Design the fixed stop that ends a robot's turning range. Each robot has two, one per end, so 800 a year. They sit side by side under the same ceiling, one on each side of the front centre line, and the same piece turned over must serve both.

The ceiling is a flat iron ring, 137 to 176 mm from the turning axis. It has M16 through threads every 30° at 158 mm radius, the first 15° off the front. Fitters must be able to move either stop round in 30° steps.

A dog turns inside the ring, its nose reaching 134 mm from the axis and its hub 92 mm. A soft slug 25 mm across stands on the nose's flank, centred 118 mm out and 12.5 mm below the ceiling. Its flat end lies 36 mm from the nose's middle plane. It must land squarely when the nose stands 29.5° from the front. The blow reaches 90 kN.

The blow lands inside the ring, but the threads lie outside it. The stop is therefore a curved foot under two neighbouring threads, with a nose reaching in to 103 mm radius. That leaves 11 mm to the dog's hub. The foot's inner edge at 138 mm lets the dog's nose pass.

The striking face is straight and parallel to the slug's end at 29.5°, so the slug is squashed evenly. The back edge stops 0.5 mm short of the centre line, which leaves 1 mm between the two stops.

I laser cut it from 25 mm 42CrMo4 plate, which centres the slug on its thickness, and drill two 17.5 mm holes. Being flat, it works either way up. The force passes beside the screws: ignoring friction, each takes up to 59 kN in shear, or 148 MPa on its hole's wall. The foot is stressed far more: it carries 90 kN x 35 mm, or 3.1 kN m, past the hole beside the nose, which puts about 640 MPa on its inner edge there. Annealed plate yields near 400 MPa and would bend, so the piece must be quenched and tempered after cutting, to a yield strength of at least 750 MPa. The corners have 3 mm radii.

The part in CadQuery (millimetres):

```python
"""Turn stop. One for each end of the range, back to back. Each bolts under any two neighbouring threads of the ceiling, and so narrows its end in steps of 30 degrees"""

import math
import cadquery as cq


def polar(radius, angle):
    return radius * math.cos(math.radians(angle)), radius * math.sin(math.radians(angle))


def circle_of(count, diameter, start=0.0):
    return [polar(diameter / 2, start + 360 * k / count) for k in range(count)]


CLEARANCE = {3: 3.4, 4: 4.5, 5: 5.5, 6: 6.6, 8: 9, 10: 11, 12: 13.5, 16: 17.5, 20: 22}
TURN_RANGE = (-150, 150)
OVERRUN = 0.5  # axes 1 to 3 meet their stops so many degrees past each end of the range
TURN_CASE_SCREWS = circle_of(12, 316, 15)
STOP_T, STOP_R, STOP_SPAN = 25, (103, 138, 176), 53  # radii of nose, back and rim; degrees
STOP_SCREWS = TURN_CASE_SCREWS[:2]
DOG_WIDTH = 28
SLUG_LENGTH = 28
SLUG_SEAT = 6

nose, back, rim = STOP_R
side = DOG_WIDTH / 2 + SLUG_LENGTH - SLUG_SEAT
root_angle, tip_angle = (
    180 - TURN_RANGE[1] - OVERRUN - math.degrees(math.asin(side / r)) for r in (back, nose)
)

stop = (
    cq.Workplane("XY")
    .moveTo(*polar(back, root_angle))
    .lineTo(*polar(nose, tip_angle))
    .lineTo(nose, 0.5)
    .lineTo(rim, 0.5)
    .threePointArc(polar(rim, STOP_SPAN / 2), polar(rim, STOP_SPAN))
    .lineTo(*polar(back, STOP_SPAN))
    .threePointArc(polar(back, (STOP_SPAN + root_angle) / 2), polar(back, root_angle))
    .close()
    .extrude(STOP_T)
    .edges("|Z")
    .fillet(3)
    .faces(">Z")
    .workplane(origin=(0, 0, 0))
    .pushPoints(STOP_SCREWS)
    .hole(CLEARANCE[16])
)

result = stop
```
